Inside a reagent pump's piston we need a stiff, straight core. It carries a thin fluoropolymer jacket that wipes the cylinder, and passes on the hand's push, 40 N at most, and a pull of up to 27 N from full suction and the lip's drag.

Measure from the core's lower end, which rests on the jacket's closed floor. The jacket's bore is 14.8 mm up to 3.3 mm and narrows to 14.7 mm at 4.5 mm. A bead in it, 14.2 mm at the crest, lies at 52 mm. At the top a plastic adjuster grips the core in a 14.7 mm bore, with a 14.4 mm bead at 104 mm and a ceiling at 108 mm. Both grips should be 0.2 mm tight.

A 12 x 1.5 mm O-ring must sit at 2.6 mm and spring the jacket's wall outward.

It is used at 10 to 30 °C, and we need 8,000 a year. The glass shop, if you need it, grinds round surfaces but no slots.

I want a core that neither creeps nor bends under a thin jacket, so I take thick borosilicate tube. The shank is ground to 14.9 mm, 0.2 mm tight in both bores, and the length is 108 mm, from floor to ceiling.

Friction alone shouldn't hold a pull of 27 N for years. Slots are out, so two round waists are tooled in the flame, 4 mm wide and about 0.3 mm deep, at 52 and 104 mm. The beads of jacket and adjuster lie in them.

The O-ring's groove is 12.3 mm in diameter and 2.2 mm wide. The ring then stands about 15.3 mm across in a 14.8 mm bore and is squeezed some 0.25 mm a side, which springs the wall outward. The 3.5 mm tube wall still leaves 2.2 mm of glass under the groove.

The nose is slimmed to 14.2 mm, clear of the jacket's thin wall, and both ends have lead-ins so that the glass doesn't shave its sockets.

CAD program (FreeCAD, mm):

```python
"""Piston core."""

import math

import FreeCAD as App
import Part
from FreeCAD import Vector

TIGHT = 0.1
FLOOR_Z = 210
CORE_TOP = 322
CORE_D = 14.8
CORE_WALL = 3.5
JACKET_LENGTH = 60
JACKET_END = 4
LIP_Z = 6.6
GLAND_D = 12.3
GLAND_W = 2.2
CORE_NOSE = 14.2
CORE_LENGTH = CORE_TOP - FLOOR_Z - JACKET_END
KEY_W, KEY_DEPTH = 4, 0.4  # shallow round waists in the core, for the beads of jacket and adjuster
CORE_KEYS = (JACKET_LENGTH - JACKET_END - 4, CORE_LENGTH - 4)


def spin(*points):
    """Revolves an outline of (r, z) about Z; (r, z, R) rounds that corner."""
    corners = [Vector(p[0], 0, p[1]) for p in points]
    bends = []
    for i, p in enumerate(points):
        corner = corners[i]
        if len(p) == 2:
            bends.append((corner, None, corner))
            continue
        before = (corners[i - 1] - corner).normalize()
        after = (corners[(i + 1) % len(corners)] - corner).normalize()
        inward = (before + after).normalize()
        half = before.getAngle(after) / 2
        setback = p[2] / math.tan(half)
        middle = corner + inward * (p[2] / math.sin(half) - p[2])
        bends.append((corner + before * setback, middle, corner + after * setback))
    edges = []
    for i, (first, middle, last) in enumerate(bends):
        edges.append(Part.LineSegment(bends[i - 1][2], first).toShape())
        if middle is not None:
            edges.append(Part.Arc(first, middle, last).toShape())
    outline = Part.Wire(edges)
    return Part.Face(outline).revolve(Vector(0, 0, 0), Vector(0, 0, 1), 360)


def core_outside():
    """A slim nose with the O-ring's groove, a lead-in at each end, and two waists."""
    r, nose, floor = (CORE_D + TIGHT) / 2, CORE_NOSE / 2, GLAND_D / 2
    low, high = (LIP_Z - JACKET_END + side * GLAND_W / 2 for side in (-1, 1))
    waists = [p for z in CORE_KEYS for p in ((r, z - KEY_W / 2), (r - KEY_DEPTH, z, 5), (r, z + KEY_W / 2))]
    return [(nose - 0.4, 0), (nose, 0.6), (nose, low), (floor, low, 0.5), (floor, high, 0.5), (nose, high), (nose, 5), (r, 6.5),
            *waists, (r, CORE_LENGTH - 1), (nose, CORE_LENGTH)]


bore = (CORE_D + TIGHT) / 2 - CORE_WALL
core = spin((bore, 0), *core_outside(), (bore, CORE_LENGTH))

result = core
Part.show(result)
```
